- Needed: the scrubbing surface for the outer 28 mm of a pool robot's half roller, 80,000 a year.
- Roller tube: 50.0 mm across at the inner end of this stretch and 50.6 at the outer. Four ribs run along it, 90 degrees apart, 4.6 wide at the outer end and 4.0 at the inner, and 1.2 high.
- Neighbours: a sponge ring of 88 mm diameter at the inner end, a wheel at the outer.
- The tube's axis is 44 mm above the pool floor, and the surface must sweep the floor.
- 58 rpm both ways; up to 26 N on the floor, so 1.1 N m on the tube.
- Chlorinated water, tiles, rough plaster.
- It wears out. The owner changes it with the roller in place and both neighbours fitted.

A sleeve that must come off between two fixed neighbours cannot be a closed ring. It is slit along its length, and one dovetailed tab buttons the slit, which a thumb can undo. EPDM stands chlorine and bends enough for this.

The body is 55 mm across and moulded 0.45 mm tight on the radius. Four grooves take the tube's ribs, which carry the 1.1 N m, so the grip need not.

Fourteen blades reach 44 mm from the axis, just to the floor. They thin from 1.8 mm at the root to 1 mm at the tip, so the bend spreads along the blade and does not gather at the root. Between them stand rows of two short tabs, 2 mm lower and slanted 50 degrees left and right in turn; the row at the seam is left out. Four jaws and a pin form the sleeve, and its fins flex out of them.

The part in CadQuery (millimetres):

```python
"""End sleeve. z runs along the tube's axis, outward from the robot's mid-plane: the sponge ring ends at z = 124, and the wheel begins at z = 152."""

import math
import cadquery as cq

LEAST_DRAFT = 0.6
BRUSH_R, SLEEVE_R, FIN_ROWS, FIN = 44, 27.5, 14, 1.3
TUBE = (7, 152)
RING = (96, 124)
TUBE_R = 23.8
TAB_PITCH, TAB_WIDTH, TAB_SLANT = 12, 9, 50
SLEEVE_GRIP = 0.45
SEAM_ROW, DOVETAIL, DOVETAIL_PITCH, SLIT = 3, (2.2, 2.4), 22, 1  # half the height, and the overhang


def tan(degrees):
    return math.tan(math.radians(degrees))


def turned(*points):
    """Points (radius, z) revolved about Z."""
    return cq.Workplane("XZ").polyline(points).close().revolve(360, (0, 0, 0), (0, 1, 0))


def tube_radius(z):
    """The roller tube's outside, which grows outward by its draft."""
    return TUBE_R + (z - TUBE[0]) * tan(LEAST_DRAFT)


def tube_keys(play=0):
    """Four ribs along the tube, which drive the sleeves."""
    r, half = tube_radius(TUBE[1]), 2.3 + play
    rib = (
        cq.Workplane("XY", origin=(0, 0, TUBE[1]))
        .center(r + (play - 3) / 2, 0)
        .rect(5.4 + play, 2 * half)
        .extrude(TUBE[0] - TUBE[1], taper=LEAST_DRAFT)
    )
    return [rib.rotate((0, 0, 0), (0, 0, 1), 45 + 90 * k) for k in range(4)]


def sleeve_seam(z0, z1):
    """The dovetailed slit on the +y side, at which a sleeve is unbuttoned and peeled off its tube."""
    (half, overhang), count = DOVETAIL, max(round((z1 - z0) / DOVETAIL_PITCH), 1)
    pitch, line = (z1 - z0) / count, []
    for k in range(count):
        line += [(s * half, z0 + pitch * (k + t) + d * overhang / 2) for s, t, d in ((-1, 0.25, 1), (1, 0.25, -1), (1, 0.75, 1), (-1, 0.75, -1))]
    return (
        cq.Workplane("XZ", origin=(0, SLEEVE_R + 0.5, 0))
        .polyline([(-half, z0 - 2), *line, (-half, z1 + 2)])
        .offset2D(SLIT / 2)
        .extrude(8)
    )


z0 = RING[1]
z1 = TUBE[1]

length, count = z1 - z0, int((z1 - z0 - 1) / TAB_PITCH)
blade = (
    cq.Workplane("YZ", origin=(SLEEVE_R - 1, 0, 0))
    .rect(FIN + 0.5, length - 1)
    .workplane(offset=BRUSH_R - SLEEVE_R + 1)
    .rect(FIN - 0.3, length - 1.2)
    .loft(ruled=True)
    .translate((0, 0, (z0 + z1) / 2))
)
tab = (
    cq.Workplane("YZ", origin=(SLEEVE_R - 1, 0, 0))
    .rect(FIN + 0.4, TAB_WIDTH)
    .workplane(offset=BRUSH_R - SLEEVE_R - 1)
    .rect(FIN - 0.2, TAB_WIDTH - 0.8)
    .loft(ruled=True)
)

sleeve = turned((tube_radius(z0) - SLEEVE_GRIP, z0), (SLEEVE_R, z0), (SLEEVE_R, z1), (tube_radius(z1) - SLEEVE_GRIP, z1))
for row in range(FIN_ROWS):
    sleeve = sleeve.union(blade.rotate((0, 0, 0), (0, 0, 1), 360 * row / FIN_ROWS))
for row in range(FIN_ROWS):
    if row != SEAM_ROW:
        slanted = tab.rotate((0, 0, 0), (1, 0, 0), TAB_SLANT * (-1) ** row)
        for k in range(count):
            z = (z0 + z1) / 2 + TAB_PITCH * (k - (count - 1) / 2)
            sleeve = sleeve.union(slanted.translate((0, 0, z)).rotate((0, 0, 0), (0, 0, 1), 360 * (row + 0.5) / FIN_ROWS))
for tool in [*tube_keys(0.1), sleeve_seam(z0, z1)]:
    sleeve = sleeve.cut(tool)

result = sleeve
```
